Two upright plates, 488 mm apart, carry a shaft bearing outside a blender's end wall. Please design that plate; we need 60 a year. Sizes are in mm, out from the wall and up from the machine's underside.

The wall's foot is 10 thick and 64 deep, with a 15 radius in its corner. A rim, also 64 deep, has its underside at 1,434. The bearing's shelf runs from 130 to 290 out, at 633 to 653 up. A guard over the bearing, its top at 918, is held by M8 screws 107 and 258 out, at 940.

The shaft's axis is at 780. Its seal box is 68 deep, with nuts centred 58 above and below the axis. A spanner and a 6 mm air tube must reach it from the side.

Each plate carries a quarter of a 600 kg agitator, 1.5 kN. The 2,200 kg machine is lifted by four such plates. If only two take the load, each bears 10.8 kN.

The bearing's load must get from the shelf to the foot, and a flat plate on edge does this stiffly. It is laser-cut from 10 mm 304 and needs no fold.

It is 290 mm deep from 635 to 918 mm up, which supports the whole shelf and reaches the guard's top. From there it tapers to 64 mm at both ends, to match the foot and the rim. The lower slope leads the load down to the foot. A 16 mm corner is cut off to clear the foot's 15 mm bend.

Against the wall is a window 88 mm deep and 126 mm high. It is deeper than the seal box, and its edges lie 63 mm from the axis, past the nuts' centres at 58 mm.

The 51 mm lifting hole is 288 mm above the shaft, so the machine's centre of mass hangs below it. Its nearest edge is 33 mm away. Even there, 10,800 / (2 × 33 × 10) = 16 MPa in shear. The guard's screws have M8 threads in the plate.

CAD program (FreeCAD, mm):

```python
"""Idle gusset."""

import FreeCAD as App
import Part
from FreeCAD import Vector

PLATE = 10  # thickness of this plate and of the wall's foot
END_H = 1440
AXIS_H = 780
FOOT_OUT = 64
FOOT_BEND = 15
RIM_T = 6
GUSSET_OUT = 290
KNEE_LOW, KNEE_HIGH = 635, 918
WINDOW_OUT, WINDOW_H = 88, 126
LIFT_D, LIFT_OUT, LIFT_H = 51, 160, 1068
GUARD_SCREW_OUT, GUARD_SCREW_H = (107, 258), 940


def hole(out, h, d):
    return Part.makeCylinder(d / 2, PLATE, Vector(-PLATE / 2, out, h), Vector(1, 0, 0))


top, clip = END_H - RIM_T, FOOT_BEND + 1
outline = [(clip, PLATE), (FOOT_OUT, PLATE), (GUSSET_OUT, KNEE_LOW), (GUSSET_OUT, KNEE_HIGH), (FOOT_OUT, top), (0, top), (0, PLATE + clip)]
points = [Vector(-PLATE / 2, y, z) for y, z in outline]
gusset = Part.Face(Part.makePolygon(points + points[:1])).extrude(Vector(PLATE, 0, 0))

window = Part.makeBox(PLATE, 2 * WINDOW_OUT, WINDOW_H, Vector(-PLATE / 2, -WINDOW_OUT, AXIS_H - WINDOW_H / 2))
window = window.makeFillet(PLATE / 2, [e for e in window.Edges if e.BoundBox.XLength > PLATE / 2])

cuts = [window, hole(LIFT_OUT, LIFT_H, LIFT_D)]
cuts += [hole(out, GUARD_SCREW_H, 8) for out in GUARD_SCREW_OUT]

result = gusset.cut(cuts)
Part.show(result)
```
